Design the flap that hides the setting switches low on the wafer loader's front. It hinges at the bottom, opens by 90 degrees and is worked with one finger. All heights and depths are from the hinge axis.

- Front cover: face 9.5 mm in front, lower edge 15.5 mm up. Its switch window, 62 mm wide, reaches 25.5 mm up. The shut flap rests on this face.
- Side walls: inner faces 207 mm apart, front edges 11.5 mm in front, undersides 11.5 mm down.
- Hinge ears: mild steel, with flanges behind the flap 12 mm high and 13 mm wide, centred on the axis, outer faces 206 mm apart.
- Magnet: 6 mm, 12 mm up, 0.6 mm behind the cover's face.
- Stop for the open flap: the base plate's underside, 9.5 mm down, from 8.5 to 12.5 mm behind.

Wiped with isopropanol. We build 200 a year.

The magnet has to hold the flap across a 0.6 mm gap, so it must be steel. DC01 also takes spot welds from the hinge ears. It is a flat laser-cut plate, painted with its ears.

Between the cover's face and the walls' front edges lie 11.5 - 9.5 = 2 mm, so 2 mm sheet closes flush. At 206 mm long it leaves 0.5 mm to each wall.

The plate reaches 28.3 mm above the hinge and laps the switch window by 2.8 mm. Below the hinge it reaches 11.2 mm. This tail does two jobs: a push on it swings the top out, and with the flap open it bears against the base plate's underside over 11.2 - 8.5 = 2.7 mm.

Two finger notches in the top edge are 14.5 mm wide and 10.3 mm deep. They end 2.5 mm above the cover's lower edge, so the cover still closes what lies behind them.

CAD program (OpenSCAD, mm):

```openscad
// Flap. About its pivot.

$fn = 96;

SIDES = [1, -1];
WIDTH = 215;
WALL = 4;
INNER = WIDTH / 2 - WALL;
Z_BASE = 25;
X_FACE = 158;
FLAP_T = 2;
FLAP_FOOT = Z_BASE + 0.3;
FLAP_TOP = 64.8;
FLAP_PIVOT = [148.5, 36.5];
FLAP_HALF = INNER - 0.5;
FLAP_OUT = X_FACE - FLAP_PIVOT[0];
FLAP_NOTCH_Y = 81.5;
FLAP_NOTCH = [14.5, 10.3];

top = FLAP_TOP - FLAP_PIVOT[1];
foot = FLAP_FOOT - FLAP_PIVOT[1];

// A rectangle with round corners, about its centre.
module rounded_rect(size, r) {
    offset(r = r)
        square([size[0] - 2 * r, size[1] - 2 * r], center = true);
}

module flap() {
    translate([FLAP_OUT, 0, 0])
        rotate([90, 0, 90])
            linear_extrude(height = FLAP_T)
                difference() {
                    translate([0, (foot + top) / 2])
                        rounded_rect([2 * FLAP_HALF, top - foot], FLAP_T);
                    // finger notches
                    for (s = SIDES)
                        translate([s * FLAP_NOTCH_Y, top])
                            rounded_rect([FLAP_NOTCH[0], 2 * FLAP_NOTCH[1]], 2);
                }
}

flap();
```
